Under each wing and tail panel a servo arm pokes out through the skin. It needs a small fairing against airflow, grass and fingers. One shape for all four places.

Datum: the middle of the skin's slot, on the outer face; x aft, z down.

- The slot is 24 long and 7 wide, in nearly flat skin. With the aircraft level, the wing's skin rises aft by 3° there, and each tail panel slants up by 35° toward its tip.
- At rest the arm stands at x -2 and reaches 7.5 below the skin. It is 13 long to the clevis's pin, ends in a radius of 2.3 and swings fore and aft, furthest on the tail: 31° forward and 25° aft.
- A clevis 4 wide joins it to a 2 mm rod, which leaves aft about 5 below the skin and must move freely.

The only load is the air at 21 m/s, and the odd knock. Rain and sun. Make 240 a year.

Small, curved and lightly loaded, with 240 a year: sintered PA12 gives the shape without a tool, and black paint protects it from the sun.

A base plate, 30 x 26 x 1 mm with 6 mm corners, overlaps the slot in front and at both sides and gives the adhesive a flat flange to hold by. From it rises a blister, with a wall of 1 mm at the sides and 2 mm at the crown. It starts low at the front, so that air and grass slide over it, and reaches 11 mm below the skin. That leaves about 1.5 mm under the resting arm. With the cover's middle on the slot's, though, the arm's round end at full swing forward on the tail would come within about 0.3 mm of the sloping front, less than a cover placed by hand can be out. So each cover is glued on with its middle 1 mm ahead of the slot's, its front edge 4 mm ahead of the slot, which makes that gap about 1.2 mm. At its widest it is 14 mm outside and 12 inside, ample for a 4 mm clevis.

The rear end is open over its whole height, so the rod can move up and down as well as along. The rain that gets in can't all leave the same way. Inside, the crown lies about 0.9 mm higher at the rear edge than under the arm, and the wing's slope of 3° adds 0.8 mm over the 15 mm between them. Without a drain about 1.7 mm of water would stay, which fills the gap under the resting arm and could freeze it fast. So the crown has a drain slot at mid-length, 6 mm long and 8 mm across, wide enough to reach the lowest point under a slanting tail panel too. A slot only 3 mm long could hold some 5 mm of water by surface tension, more than the 3.7 mm of pool and wall together; this one holds about 2.5 mm, which is 0.5 mm more than the wall's own thickness and stays about 1 mm below the resting arm. The piece is printed with the blister up.

CAD program (CadQuery, mm):

```python
"""Servo cover. A plate on the skin (z = 0) with a blister over the arm, open aft for the rod. Here z is up, so the blister lies at negative z."""

import math
import cadquery as cq

COVER = (30, 26)
DRAIN = (6, 8)  # the slot in the crown: length and width
AHEAD = 1  # from the middle of the skin's slot to the cover's, for the arm's full swing forward


def outline(x, points):
    """A wire across the cover at x: a spline through (y, z) points, closed by a straight line."""
    return (
        cq.Workplane("YZ", origin=(x, 0, 0))
        .spline(points, parameters=list(range(len(points))))
        .close()
        .val()
    )


def blister(wall):
    sections = [
        outline(x, [(w * math.cos(a), -0.5 + wall - (h - wall) * math.sin(a) ** 0.6)
                    for a in (math.pi * k / 8 for k in range(8))] + [(-w, -0.5 + wall)])
        for x, w, h in (
            (-13 + wall, 4 - wall, 2.5),
            (-9, 6 - wall, 8.5),
            (-2, 7 - wall, 10.5),
            (6, 7 - wall, 10.5),
            (14 + wall, 6 - wall, 9.5),
        )
    ]
    return cq.Workplane(obj=cq.Solid.makeLoft(sections, False))


# lets out the water under the arm
drain = cq.Workplane("XY").rect(*DRAIN).extrude(-12)

cover = (
    cq.Workplane("XY")
    .rect(*COVER)
    .extrude(-1)
    .edges("|Z")
    .fillet(6)
    .union(blister(0))
    .cut(blister(1))
    .cut(drain)
)

result = cover.translate((-AHEAD, 0, 0))
```
